- A blue oval button that decorates the top of each of a toy robot's two arms; 400,000 a year.
- Datum: the plane on which the button rests, z 0, and the centre of its opening. Posts inside the arm lie just below this plane.
- The arm is made of two halves that close round the button from front and rear. Together they leave an oval opening of 15.3 × 9.3 mm.
- The arm's outer skin lies 4.3 mm above the datum at the centre and falls toward both ends.
- Beside the long sides of the opening, the wall's inner face lies 2.4 to 2.8 mm above the datum.
- It carries no load but a child's fingers, which must not be able to pull it out.

Since the arm closes round it, the button needs no fastening of its own. A flange of 15.6 × 12 mm and 1.2 mm thick is wider than the opening by 1.35 mm on each long side, so fingers cannot draw it out. Under the wall it keeps some lift, so it may rattle a little.

The visible oval is 15 × 9 mm, with 0.15 mm of play all round, and narrows slightly upward for the draw. At 4.9 mm high it stands 0.6 mm above the skin at its centre. Its top edge is rounded by 0.8 mm.

Blue polystyrene, injection moulded, gives the colour without paint. From below the button is cored out to walls of about 1.1 mm and a 1.2 mm top, so that the shiny face does not sink. The tool opens straight along z with no side action.

The part in build123d (millimetres):

```python
"""Shoulder insert. A hollow oval button; z = 0 is the underside of its flange."""

from build123d import *

INSERT_L = 15
INSERT_W = 9
INSERT_TOP = 9.7
INSERT_FLANGE_Z = 4.8

height = INSERT_TOP - INSERT_FLANGE_Z
with BuildPart() as insert:
    with BuildSketch():
        Ellipse(INSERT_L / 2, INSERT_W / 2)
    with BuildSketch(Plane.XY.offset(height)):
        Ellipse(INSERT_L / 2 - 0.1, INSERT_W / 2 - 0.1)
    loft()
    fillet(insert.edges().sort_by(Axis.Z)[-1], 0.8)
    with BuildSketch():
        Ellipse(INSERT_L / 2 + 0.3, INSERT_W / 2 + 1.5)
    extrude(amount=1.2)
    with BuildSketch():
        Ellipse(INSERT_L / 2 - 1.1, INSERT_W / 2 - 1.1)
    with BuildSketch(Plane.XY.offset(height - 1.2)):
        Ellipse(INSERT_L / 2 - 1.2, INSERT_W / 2 - 1.2)
    loft(mode=Mode.SUBTRACT)

result = insert.part
```
